Needed: 150 flat bridges a year, each carrying the end stop of a lifting arm's elbow over the elbow's brake disc. Measure back from the elbow's vertical axis and up from the disc's top face. The bridge spans two upright plates whose inner faces are 106 mm either side of the centre line, each with holes for two M6 screws at 148 and 176 mm back and 7.5 mm up. The turning forearm passes 16 mm up. A steel stop block, 195 to 235 mm back and 29 to 75 mm wide, is welded on top with its middle 17 mm to one side; the forearm strikes it with 8 kN, mostly sideways, 54 mm above the bridge's mid-thickness.

Only 16 mm is free between the disc and the forearm. A 12 mm plate fits, with 1.5 mm below and 2.5 mm above.

The blow tips the block sideways with about 370 N m, which the two ends share. Beside the block the plate is about 72 mm wide and carries some 150 N m, so it bends at 87 MPa. S355 takes that and welds well.

The ends are 46 mm wide, enough for the two screws 28 mm apart. Between them the rear edge swells back to 225 mm from the elbow's axis, under most of the block, and the swelling leans toward the block's side. The outline is laser cut. The M6 threads go 14 mm into the end faces, at mid-thickness, with 3 mm of steel on either side. The bar is zinc plated together with its block.

The model, in FreeCAD:

```python
"""Stop bar.

z = 0 on its underside, 1.5 above the disc's top face. x runs forward, with the elbow's axis at x = 165; the block stands toward -y.
"""

import FreeCAD as App
import Part
from FreeCAD import Vector
from math import radians, tan

PITCH = {3: 0.5, 4: 0.7, 5: 0.8, 6: 1, 8: 1.25, 10: 1.5, 12: 1.75, 16: 2, 20: 2.5}
TAP_DRILL = {3: 2.5, 4: 3.3, 5: 4.2, 6: 5, 8: 6.8, 10: 8.5, 12: 10.2, 16: 14, 20: 17.5}
HEAD_Y = 94
HEAD_T = 12
STOP_BAR_REAR, STOP_BAR_FRONT, STOP_BAR_BULGE = -20, 26, [(-20, 70), (-60, -6), (-58, -60)]
STOP_BAR_SCREWS = 28
SIDES = (1, -1)


def drilled(d, depth, point, way):
    """A blind hole that ends in the drill's point."""
    hole = Part.makeCylinder(d / 2, depth, point, -way)
    tip = Part.makeCone(d / 2, 0, d / 2 / tan(radians(59)), point - way * depth, -way)
    return hole.fuse(tip)


def tapped(size, depth, point, way):
    """A blind tapped hole, drilled three pitches deeper; way looks out of the metal."""
    thread = Part.makeCylinder(size / 2, depth, point, -way)
    return thread.fuse(drilled(TAP_DRILL[size], depth + 3 * PITCH[size], point, way))


STOP_BAR_HOLES = [(STOP_BAR_REAR + STOP_BAR_FRONT) / 2 + s * STOP_BAR_SCREWS / 2 for s in SIDES]

half = HEAD_Y + HEAD_T
points = [(STOP_BAR_REAR, -half), (STOP_BAR_FRONT, -half), (STOP_BAR_FRONT, half), (STOP_BAR_REAR, half), *STOP_BAR_BULGE]
outline = Part.makePolygon([Vector(x, y, 0) for x, y in points + points[:1]])
bar = Part.Face(outline).extrude(Vector(0, 0, HEAD_T))
for x in STOP_BAR_HOLES:
    for s in SIDES:
        bar = bar.cut(tapped(6, 14, Vector(x, s * half, HEAD_T / 2), Vector(0, s, 0)))

result = bar.removeSplitter()
Part.show(result)
```
